We need the pivot for a small spring hinge that carries the tipping hopper of a bait boat.

- Four curled knuckles in a row, 38 mm long overall, bore 3.8 mm, outside diameter 6.2 mm.
- A coil spring sits on the pivot between the middle knuckles; its inside diameter is 4.9 mm at its tightest.
- Deck and hopper lie 3.1 mm below and above the axis near the knuckles. Nothing at the ends may stand out beyond that.
- There are at least 3 mm of free length beyond each end of the row.
- The hinge turns through 115.5° and must stay free. It is never taken apart.
- Load: about 10 N across the axis.
- Fresh water, no lubrication.
- Two hinges in a boat, 40,000 pivots a year.

Since the hinge is never opened again, the pivot can be a rivet: headed from stainless 304 wire at one end, pushed through knuckles and spring, and peened at the other. That needs no clip and no thread.

The shank is 3.6 mm, which leaves 0.2 mm in the knuckles and 1.3 mm in the spring, so neither binds when wet or gritty. At 10 N the shear is 10 / 10.2 = 1 MPa; the bore sets the diameter, not the load.

The grip is 38.4 mm long for a row of 38 mm. The 0.4 mm left over keeps the peened end from clamping the knuckles.

The head is 5.6 mm wide and 1 mm high, the peened tail 5 mm and 0.7 mm. Both are wider than the bore, yet stay within the 6.2 mm between deck and hopper. The head's outer edge is rounded by 0.4 mm.

CAD program (build123d, mm):

```python
"""Hinge pin. As it is after its tail is peened."""

from build123d import *

PIN_D, PIN_HEAD, PIN_TAIL, PIN_GRIP = 3.6, (5.6, 1), (5, 0.7), 38.4

with BuildPart() as pin:
    with BuildSketch(Plane.XZ):
        Rectangle(PIN_D / 2, PIN_GRIP, align=(Align.MIN, Align.MAX))
        Rectangle(PIN_HEAD[0] / 2, PIN_HEAD[1], align=(Align.MIN, Align.MIN))
        with Locations((0, -PIN_GRIP)):
            Rectangle(PIN_TAIL[0] / 2, PIN_TAIL[1], align=(Align.MIN, Align.MAX))
    revolve(axis=Axis.Z)
    fillet(pin.edges().filter_by(GeomType.CIRCLE).sort_by(Axis.Z)[-1], 0.4)

result = pin.part
```
